A tug tows its cart by a pin in the middle of its deck. The pin's unit hangs from a steel plate 320 × 78 mm and 10 mm thick, which must be held at both ends and come out upward for service. Your part holds one end.

Measured from the pin's axis, x across and y lengthwise:
- The body's rail, a steel box section, has its inner face at x = 182.
- The plate's underside lies 10 mm below the deck. It has countersunk holes for M8 × 20 screws at x = 146, y = ±22.
- The unit below the plate reaches out to x = 110 and must pass when it is lowered in.

A jolting cart pulls with 3 kN, 35 mm above the plate's underside. Half goes to each end: 1.5 kN along y and a tipping moment of 52 N m. The body is welded and painted. 400 a year.

The tipping moment is the case that counts. Over screws 44 mm apart, 52 N m becomes 1.2 kN, up at one screw and down at the other. Each acts 36 mm from the rail. On half the pad's width, 39 × 8 mm, that bends the root with 103 MPa, well inside S235.

So the pad is a flat piece of 8 mm steel, laser-cut and welded to the rail along its full 78 mm, the same width as the plate it carries. It runs inward to x = 133. That leaves 9 mm of metal beyond the threads and 23 mm of room for the unit to pass. The two inner corners are rounded to 6 mm.

The M8 × 20 screws reach 10 mm past the plate, so they use the pad's whole thickness. Both holes are drilled and tapped after welding, through a jig that spans the deck, because the two pads must match one plate.

The part in CadQuery (millimetres):

```python
"""Pin pad."""

import cadquery as cq

WIDTH = 420
SHEET = 3
HALF = WIDTH / 2
INSIDE = HALF - SHEET
RAIL_W = 25
PIN_PLATE = (320, 78)
PAD_X = 133
PAD_T = 8
PAD_SCREWS = (292, 44)


def grid(wide, long, x=0, y=0):
    """The four corners of a bolt pattern."""
    return [(x + i * wide / 2, y + j * long / 2) for i in (1, -1) for j in (1, -1)]


PAD_HOLES = grid(*PAD_SCREWS)

pad = (
    cq.Workplane("XY", origin=(PAD_X, 0, -PAD_T))
    .box(INSIDE - RAIL_W - PAD_X, PIN_PLATE[1], PAD_T, centered=(False, True, False))
    .edges("|Z and <X")
    .fillet(6)
    .faces(">Z")
    .workplane(origin=(0, 0, 0))
    .pushPoints(PAD_HOLES[:2])
    .hole(8)
)

result = pad
```
